The slide-out water tank of a mopping robot is filled through a round hole, and this plug closes it. The hole is 14 mm across, through a floor 1.9 mm thick at the bottom of a well in the tank's lid. The well is 2.4 mm deep and 21.6 mm across, with a channel 8.2 mm wide running out to 24 mm from the hole's centre.

Nothing may stand above the lid, because the tank slides in close under the robot's top. Water stands at most 49 mm deep in the level tank, but the tank gets tipped and carried; on the end nearer the hole, a full one puts some 160 mm of water above it. Even so, pressure is slight. The owner must open it with a wet fingernail every day or two for years. 50,000 a year.

A soft plug can seal, hold and open without any other piece, so I press it from silicone, which stands water and years of bending.

The stem is 14.6 mm across, so the 14 mm hole squeezes it by 0.3 mm all round; that is ample for the 1.6 kPa that 160 mm of water gives. Just past the floor it swells to a bead of 15.4 mm, which keeps it in when the tank is tipped, then tapers to 13.2 mm to find the hole. The stem is hollow, with a wall near 1.9 mm, so the bead can fold inward on its way through.

The head is 20.8 mm across and 1.8 mm thick, and lies 0.6 mm below the lid's surface. A tab 7 mm wide runs 19.5 mm out along the channel. It is only 1.2 mm thick and hangs 0.6 mm above the channel's floor, so a nail gets under its end.

CAD program (build123d, mm):

```python
"""Fill plug, drawn upside down: z = 0 is the head's underside, on the well's floor, and z counts down into the tank."""

from math import acos, atan2, cos, degrees, hypot, radians, sin, tan
from build123d import *

def polar(r, angle, about=(0, 0)):
    return about[0] + r * cos(radians(angle)), about[1] + r * sin(radians(angle))


DRAFT = 0.7
PLUG_TAB = 16


def upward(edges):
    face = Face(Wire(edges))
    return face if face.normal_at().Z > 0 else -face


def closed(arcs):
    """A face through (start, middle, end) arcs and the straight lines between them."""
    edges = []
    for (a, middle, b), following in zip(arcs, arcs[1:] + arcs[:1]):
        if middle is not None:
            edges.append(Edge.make_three_point_arc(a, middle, b))
        if (b - following[0]).length > 1e-6:
            edges.append(Edge.make_line(b, following[0]))
    return upward(edges)


def outline(*corners):
    """A polygon; a third number rounds that corner."""
    points, arcs = [Vector(c[0], c[1]) for c in corners], []
    for k, p in enumerate(points):
        r = corners[k][2] if len(corners[k]) > 2 else 0
        u, v = (points[k - 1] - p).normalized(), (points[(k + 1) % len(points)] - p).normalized()
        half = acos(max(-1, min(1, u.dot(v)))) / 2
        arcs.append((p + u * r / tan(half), p + (u + v).normalized() * (r / sin(half) - r), p + v * r / tan(half)) if r > 0 else (p, None, p))
    return closed(arcs)


def belt(circles, inset=0):
    """The outline drawn taut round (x, y, r) circles, anticlockwise; a negative r bends inward."""
    circles = [(x, y, r - inset) for x, y, r in circles]
    normals = [degrees(atan2(b[1] - a[1], b[0] - a[0]) - acos((a[2] - b[2]) / hypot(b[0] - a[0], b[1] - a[1]))) for a, b in zip(circles, circles[1:] + circles[:1])]
    arcs = []
    for k, (x, y, r) in enumerate(circles):
        sweep = (normals[k] - normals[k - 1]) % 360 - (360 if r < 0 else 0)
        arcs.append(tuple(Vector(*polar(r, normals[k - 1] + sweep * f, (x, y))) for f in (0, 0.5, 1)))
    return closed(arcs)


def slot(a, b, width):
    return belt([(*a[:2], width / 2), (*b[:2], width / 2)])


SIDE_VIEW = Plane((0, 0, 0), x_dir=(1, 0, 0), z_dir=(0, -1, 0))  # sketch in x and z, depth along -y


def drafted(sketches, z0, z1, draft=DRAFT, on=Plane.XY):
    """Each sketch extruded from z0, where it has its size, narrowing toward z1."""
    solids = []
    for face in [f for s in (sketches if isinstance(sketches, list) else [sketches]) for f in s.faces()]:
        face, height = face if face.normal_at().Z > 0 else -face, Vector(0, 0, abs(z1 - z0))
        solid = Solid.extrude_taper(face, height, draft) if draft else Solid.extrude(face, height)
        solids.append((solid if solid.center().Z * (z1 - z0) > 0 else solid.mirror(Plane.XY)).moved(on.location * Pos(0, 0, z0)))
    return solids


def pad(sketches, z0, z1, draft=DRAFT, on=Plane.XY, mode=Mode.ADD):
    add(drafted(sketches, z0, z1, draft, on), mode=mode)


def turned(profile, at=(0, 0), mode=Mode.ADD):
    """A (radius, z) profile revolved about the upright through a point."""
    revolve(outline(*profile).moved(Pos(*at) * SIDE_VIEW.location), Axis((*at, 0), (0, 0, 1)), mode=mode)


with BuildPart() as part:
    turned([(0, -1.8), (10.4, -1.8), (10.4, 0), (7.3, 0), (7.3, 2), (7.7, 2.5), (6.6, 5), (5.2, 5), (5.4, 0), (0, 0)])
    pad(slot((0, 0), (0, -PLUG_TAB), 7), -1.8, -0.6, 0)

result = part.part
```
